Hold a video antenna upright behind the tail of a quadcopter, so that it survives being knocked over in a crash.

Sizes are x forward from the aircraft's centre and z up from the ground. Two posts stand at (−88, ±9.7); z = 17 to 30 is free on them, with a plate above. From z = 23.7 up they are knurled and 6 mm across; below that they taper to a waist of 4.8 mm. The antenna's axis is at x = −110.5 on the centre line. It is 170 mm long, weighs 11.5 g and screws by hand onto an SMA socket: thread 6.35 mm, below it a hexagon flange 8 mm across flats and 2 mm thick, secured by a thin nut from above. The socket must not turn while the antenna is screwed on.

Two 4.4 mm battery leads rise between the posts and pass above x = −91 at z = 32, heading aft and up. The mount goes on before the plate and should need no fixings of its own. 3,000 a year.

Surviving a knock means giving way and springing back, so the mount is moulded in TPU. The yearly number pays for a mould.

Two sleeves, 8.5 mm tall with a 5.75 mm bore, stretch over the posts' 6 mm ends and grip their knurls over 6.3 mm; the lowest 2.2 mm hang free round the waist. Their tops meet the plate, which keeps them down, so no screws are needed.

A 3 mm shelf at z = 24.5 to 27.5 carries the socket in a 6.5 mm hole. Its flange lies in a hexagon pocket 2 mm deep from below, which stops it turning. A 12 mm boss gives the nut a round seat.

TPU alone would let the antenna sway, so gussets rise from the shelf to z = 30 toward the posts, with a 2 mm keel below. Cores from underneath hollow the gussets, to avoid thick lumps. The shelf is forked, leaving the space between the posts open for the battery leads.

The mould parts at the shelf's underside, and the outer walls have 1° of draft from there.

The part in build123d (millimetres):

```python
"""Antenna mount. Two sleeves on the tail posts, and a forked shelf for the SMA socket, with gussets above and a keel below. It parts at the shelf's underside."""

import math
from build123d import *

GUARD_T = 2.5
BOTTOM_T = 2.5
LONG_POST = 25
Z_BOTTOM = GUARD_T
Z_DECK = Z_BOTTOM + BOTTOM_T
Z_TOP = Z_DECK + LONG_POST
TAIL_POST = (-88, 9.7)
CORNER_R = 1.5
POST_D = 6
SLEEVE_D, SLEEVE_BORE, MOUNT_DRAFT = 9.2, POST_D - 0.25, 1  # the sleeves stretch over the knurls
SMA_X = -110.5
SMA_HOLE = 6.5
SMA_HEX, SMA_FLANGE, SMA_BOSS_D = 8, 2, 12  # the flange lies in a hexagon pocket
UPPER_SLEEVE_H, SHELF_Z, SHELF_T, GUSSET_RAMP = 8.5, 24.5, 3, (-104, -100)
MOUNT_CORE = [(-99, 1, 0.8), (-94, 5.6, 0.8), (-94, 8.5, 0.8), (-102, 6.3, 0.8), (-102, 1, 0.8)]  # under each gusset


def both_sides(*spots):
    return [(x, side * y) for x, y in spots for side in (1, -1)]


def whole(half):
    """The corners of a figure that is symmetric about X, from those of its left half."""
    return [*half, *[(c[0], -c[1], *c[2:]) for c in reversed(half) if c[1]]]


def figure(corners, radius=CORNER_R):
    """A polygon with rounded corners, as a face."""
    with BuildSketch() as sketch:
        with BuildLine():
            ends = []
            for before, corner, after in zip([corners[-1], *corners], corners, [*corners[1:], corners[0]]):
                r, at = corner[2] if len(corner) > 2 else radius, Vector(corner[:2])
                back, on = (Vector(before[:2]) - at).normalized(), (Vector(after[:2]) - at).normalized()
                half = math.acos(back.dot(on)) / 2
                ends.append((at + back * (r / math.tan(half)), at + on * (r / math.tan(half))))
                if r:
                    ThreePointArc(ends[-1][0], at + (back + on).normalized() * (r / math.sin(half) - r), ends[-1][1])
            for a, b in zip(ends, [*ends[1:], ends[0]]):
                Line(a[1], b[0])
        make_face()
    face = sketch.face()
    return face if face.normal_at().Z > 0 else -face


def turned(profile):
    """A solid of revolution about Z from (radius, z) points."""
    with BuildPart() as part:
        with BuildSketch(Plane.XZ):
            with BuildLine():
                Polyline(*profile, close=True)
            make_face()
        revolve(axis=Axis.Z)
    return part.part


def tapered(corners, z0, z1):
    """A figure raised or sunk from z0 to z1, narrowing by the draft."""
    face = Plane.XY.offset(z0) * figure(corners)
    return extrude(face if z1 > z0 else -face, amount=abs(z1 - z0), taper=MOUNT_DRAFT)


def mount_cores():
    """They hollow the antenna mount's gussets from below."""
    return [tapered([(x, side * y, r) for x, y, r in MOUNT_CORE[::side]], SHELF_Z - SMA_FLANGE, SHELF_Z + SHELF_T) for side in (1, -1)]


x, y = TAIL_POST
r, lean, foot = SLEEVE_D / 2, math.tan(math.radians(MOUNT_DRAFT)), Z_TOP - UPPER_SLEEVE_H
boss, seat, keel_z = SMA_BOSS_D / 2, SHELF_Z + SHELF_T, SHELF_Z - SMA_FLANGE
shelf = [(x - 9, 0, 3), (x - 2, y - 3.5, 1), (x, y + 3.8, 1), (x - 8, y + 2.5, 6), (SMA_X - 2, boss - 0.8, 0.5)]
keel = [(x - 9.5, 0, 3), (x - 2, y - 3, 1), (x - 1, y + 1.5, 1), (x - 8, y + 0.5, 6), (SMA_X - 1.5, boss - 1, 0.5)]
with BuildPart() as part:
    add(tapered(whole(shelf), SHELF_Z, Z_TOP))
    with BuildSketch(Plane.XZ):  # the gussets fall to the socket's seat
        Polygon((SMA_X - boss, seat), (GUSSET_RAMP[0], seat), (GUSSET_RAMP[1], Z_TOP), (SMA_X - boss, Z_TOP), align=None)
    extrude(amount=2 * y, both=True, mode=Mode.SUBTRACT)
    add(tapered(whole(keel), SHELF_Z, keel_z))
    add(mount_cores(), mode=Mode.SUBTRACT)
    with Locations((SMA_X, 0)):
        add(turned([(0, keel_z), (boss - SMA_FLANGE * lean, keel_z), (boss, SHELF_Z), (boss - SHELF_T * lean, seat), (0, seat)]))
    with Locations(*both_sides(TAIL_POST)):
        add(turned([(0, foot), (r - (SHELF_Z - foot) * lean, foot), (r, SHELF_Z), (r - (Z_TOP - SHELF_Z) * lean, Z_TOP), (0, Z_TOP)]))
    with Locations(*[(*spot, Z_TOP) for spot in both_sides(TAIL_POST)]):
        Hole(SLEEVE_BORE / 2)
    with Locations((SMA_X, 0, Z_TOP)):
        Hole(SMA_HOLE / 2)
    with BuildSketch(Plane.XY.offset(SHELF_Z)):  # keys the socket while the antenna is screwed on
        with Locations((SMA_X, 0)):
            RegularPolygon(SMA_HEX / 2, 6, major_radius=False)
    extrude(amount=-SMA_FLANGE, mode=Mode.SUBTRACT)

result = part.part
```
